This plate holds the gear motor at one end of a worm drive and steadies the worm. A robot arm has two such drives, so make four a year. Datum: the worm's axis where it meets the gearbox's face; y points to the worm wheel.

- Gearbox: boss 22 mm across and 2.5 high, four M3 threads on a 28 mm circle at 45°.
- Worm journal: 12 mm, in a 12 × 21 × 5 bearing that this plate holds. Side load about 0.6 kN at peak.
- Two side walls, 46 mm apart. Each has an M4 clearance hole at y −7 and 4 mm dowel holes at y −14 and 0, all 5 mm from the gearbox's face.
- A floor lies at y −18.5.
- The larger worm wheel, radius 39.6, has its axis at y 46.6, 33 mm ahead of the gearbox's face.

The dowels set the worm's distance from the wheel. Open grease, some dust.

Gearbox, bearing and dowels must agree on one axis, so I mill this from 6061-T6 plate and bore both seats in one set-up. A 22 mm recess, 3 deep, centres the gearbox. Behind it lies the 21 mm bearing seat, ending at a lip with an 18 mm hole. The bearing takes the worm's side load, which would otherwise bend the gearbox's shaft.

The plate is 45.9 mm wide and fills the space between the walls, so that their screws do not bow them. With its side holes 5 mm from the face, 10 mm of thickness puts them in the middle. Each side has one M4 thread for clamping and two dowel holes for position, reamed together with the walls.

It reaches from y −18, just over the floor, to 13.5. There its far top edge passes the large wheel's rim by 0.7 mm.

The model, in OpenSCAD:

```openscad
// Motor plate. It centres the gearbox, and its bearing keeps the worm's side load off the gearbox's shaft.

$fn = 96;
eps = 0.01;

M4 = 4;
M4_PITCH = 0.7;
M3_CLEAR = 3.4;
PIVOT_BEARING = [12, 21, 5];
SLIP = 0.02;  // sliding clearance; the recess for the gearbox's boss is wider by twice this
PRESS = 0.01;  // taken off the seat of an outer ring, and twice that off a dowel's
PIVOT_SEAT = PIVOT_BEARING[1] - PRESS;
MOUTH = 0.4;  // lead-in chamfer of a fitted bore

BLOCK_W = 45.9;
BLOCK_T = 10;
BLOCK_LOW = -18;
BLOCK_HIGH = 13.5;
BLOCK_SCREW = -7;
BLOCK_DOWELS = [-14, 0];  // the dowels set the worm's distance from its wheel
BLOCK_DOWEL_D = 4;
BLOCK_DOWEL_IN = 5;
MOTOR_BOSS = 22;
MOTOR_BOLT_R = 14;

BLOCK_THREAD = 7.5;
THRUST_LIP = 18;
MOTOR_RECESS = 3;
STEADY_SEAT = 8.5;

// Flat-ended hole, from the origin down z.
module bore(diameter, depth) {
    translate([0, 0, -depth])
        cylinder(d = diameter, h = depth + eps);
}

// Lead-in chamfer of a bore down z.
module mouth(diameter) {
    translate([0, 0, -MOUTH])
        cylinder(r1 = diameter / 2, r2 = diameter / 2 + MOUTH + eps, h = MOUTH + eps);
}

// Drilled hole with a conical end below its full depth.
module blind_hole(diameter, depth) {
    rotate_extrude()
        polygon([
            [0, eps],
            [0, -depth - 0.3 * diameter],
            [diameter / 2, -depth],
            [diameter / 2, eps]
        ]);
}

module blind_thread(thread, pitch, depth) {
    bore(thread, depth);
    blind_hole(thread - pitch, depth + 3 * pitch);
}

// Places a hole on both sides of the block, at each height.
module side_holes(heights) {
    for (y = heights, way = [-1, 1])
        translate([way * BLOCK_W / 2, y, BLOCK_T / 2])
            rotate([0, way * 90, 0])
                children();
}

module worm_block(thickness) {
    difference() {
        translate([-BLOCK_W / 2, BLOCK_LOW, 0])
            cube([BLOCK_W, BLOCK_HIGH - BLOCK_LOW, thickness]);
        translate([0, 0, -eps])
            cylinder(d = THRUST_LIP, h = thickness + 2 * eps);
        side_holes([BLOCK_SCREW])
            blind_thread(M4, M4_PITCH, BLOCK_THREAD);
        side_holes(BLOCK_DOWELS)
            blind_hole(BLOCK_DOWEL_D - 2 * PRESS, BLOCK_DOWEL_IN + 2);
    }
}

difference() {
    worm_block(BLOCK_T);

    // gearbox boss and bearing seat, from below
    rotate([180, 0, 0]) {
        bore(MOTOR_BOSS + 2 * SLIP, MOTOR_RECESS);
        mouth(MOTOR_BOSS + 2 * SLIP);
        bore(PIVOT_SEAT, STEADY_SEAT);
        translate([0, 0, -MOTOR_RECESS])
            mouth(PIVOT_SEAT);
    }

    // motor bolts
    for (k = [0 : 3])
        rotate([0, 0, 45 + 90 * k])
            translate([MOTOR_BOLT_R, 0, -eps])
                cylinder(d = M3_CLEAR, h = BLOCK_T + 2 * eps);
}
```
